In the greased gearbox of a robot's drive wheel, this gear takes the motor's pinion (module 0.5, 10 teeth, shift +0.3, 13.5 mm away) and drives the next wheel (module 0.6, 48 teeth, shift -0.3, 18.6 mm away on the other side), turning on a fixed 2 mm steel pin. From the case's floor, the motor pinion spans 0.2 to 4.6 mm and the next wheel 4.8 to 8.8 mm; the pin stands in a boss 4.4 mm across that ends at 2.25 mm, and its far end in a lid boss of the same width that starts at 8.95 mm, round which the lid's face is at 9.7 mm out to radius 4 mm. The motor gives 0.02 N m at stall and runs at 6,000 rpm, and 400,000 gears are needed a year.

The centre distances fix the teeth: 44 of module 0.5 to mesh with the motor, and 14 of module 0.6 to drive the next wheel. At stall the gear carries 0.02 × 4.4 = 0.088 N m, which puts 21 N on the small teeth. At a tooth's tip that is 18.2 N, 1.24 mm above a root 0.93 mm thick, or 6 × 18.2 × 1.24 / (4 × 0.93²) = 39 MPa. Acetal, which yields at about 65 MPa, takes that if the root is rounded, runs well on steel, and moulds both sets of teeth in one piece.

Sharp corners at the roots can double the stress to 78 MPa, more than acetal bears. So the roots of both sets of teeth have a radius of 0.2 mm, which raises it by only about 40%, to 39 × 1.4 = 55 MPa. The radius ends below the part of the flanks that the mating teeth touch.

The large wheel is 4 mm wide with a 2 mm web between hub and rim. The small one is 4.4 mm wide and covers the whole face of its mate. The pin's boss stands inside the gear's width, so I recess the wheel 5.2 mm across and 2 mm deep over it. That leaves a 6.4 mm bore, 2.12 mm across, with 0.3 mm of end play between the bosses.

The gate sits on the pinion's end face, close to the axis, so that the teeth fill evenly. Its stub turns in the space where the lid stands back.

The model, in CadQuery:

```python
"""First gear. z runs toward the lid from the large wheel's face, which lies 0.4 mm above the case's floor."""

import math
import cadquery as cq

WHEEL_STAGES = ((0.5, 10, 44), (0.6, 14, 48), (0.7, 13, 55))  # module, teeth of pinion and wheel
SHIFT = 0.3  # profile shift: plus on pinions, minus on wheels
ROOT_R = 0.2  # radius at the roots of the teeth
PIN_BORE = 1.06
PIN_BOSS = 2
GEAR_WIDE = 4
GEAR_GAP = 0.4


def polar(r, angle, at=(0, 0)):
    return at[0] + r * math.cos(math.radians(angle)), at[1] + r * math.sin(math.radians(angle))


def teeth(module, count, shift=0.0, z=0):
    """Involute spur teeth of 20 degrees, thinned for backlash and rounded at their roots; one tooth points along x."""
    pressure = math.radians(20)
    pitch = module * count / 2
    base, tip, root = pitch * math.cos(pressure), pitch + module * (1 + shift - max(shift, 0) / 3), pitch - module * (1.25 - shift)
    involute = lambda angle: math.tan(angle) - angle
    half = lambda r: math.degrees((math.pi / 2 + 2 * shift * math.tan(pressure) - 0.2) / count + involute(pressure) - involute(math.acos(min(base / r, 1))))
    seat = root + ROOT_R  # the root fillets' centres lie at this radius, and so many degrees aside of the tooth's middle
    aside = half(seat) + math.degrees(ROOT_R / min(base, seat))
    lean = math.degrees(max(math.acos(min(base / seat, 1)), math.asin(ROOT_R / seat)))  # of the flank where the fillet meets it
    mid = (base + tip) / 2
    outline = cq.Workplane("XY", origin=(0, 0, z))
    for k in range(count):
        turn = 360 * k / count
        sides = []
        for way in (-1, 1):
            low, bend, high = [polar(ROOT_R, turn + way * (aside - angle), polar(seat, turn + way * aside)) for angle in (180, 135 + lean / 2, 90 + lean)]
            foot, flank, top = [polar(r, turn + way * half(r)) for r in (base, mid, tip)]
            sides.append((low, bend, high, foot if base >= seat else high, flank, top))

        # up one side of the tooth
        low, bend, high, foot, flank, top = sides[0]
        outline = outline.lineTo(*low) if k else outline.moveTo(*low)
        outline = outline.threePointArc(bend, high)
        if base >= seat:
            outline = outline.lineTo(*foot)
        outline = outline.threePointArc(flank, top)

        # and down the other
        low, bend, high, foot, flank, top = sides[1]
        outline = outline.lineTo(*top).threePointArc(flank, foot)
        if base >= seat:
            outline = outline.lineTo(*high)
        outline = outline.threePointArc(bend, low)
    return outline.close()


def spur(module, count, wide, hub, shift=-SHIFT):
    """A wheel with a thin web between hub and rim."""
    rim = module * (count / 2 - 1.6) - 1.5
    pocket = cq.Workplane("XY").circle(rim).circle(hub).extrude(wide / 2 - 1)
    return (
        teeth(module, count, shift)
        .extrude(wide)
        .cut(pocket)
        .cut(pocket.translate((0, 0, wide / 2 + 1)))
    )


wheel = WHEEL_STAGES[0][::2]
pinion = WHEEL_STAGES[1][:2]
wide = GEAR_WIDE
recess = PIN_BOSS

gear = (
    spur(*wheel, wide, pinion[0] * (pinion[1] / 2 + 1.3) + 0.2)
    .union(teeth(*pinion, SHIFT, z=wide).extrude(wide + GEAR_GAP))
    .cut(cq.Workplane("XY").circle(PIN_BORE).extrude(2 * wide + GEAR_GAP))
    .cut(cq.Workplane("XY").circle(2.6).extrude(recess))
)

result = gear
```
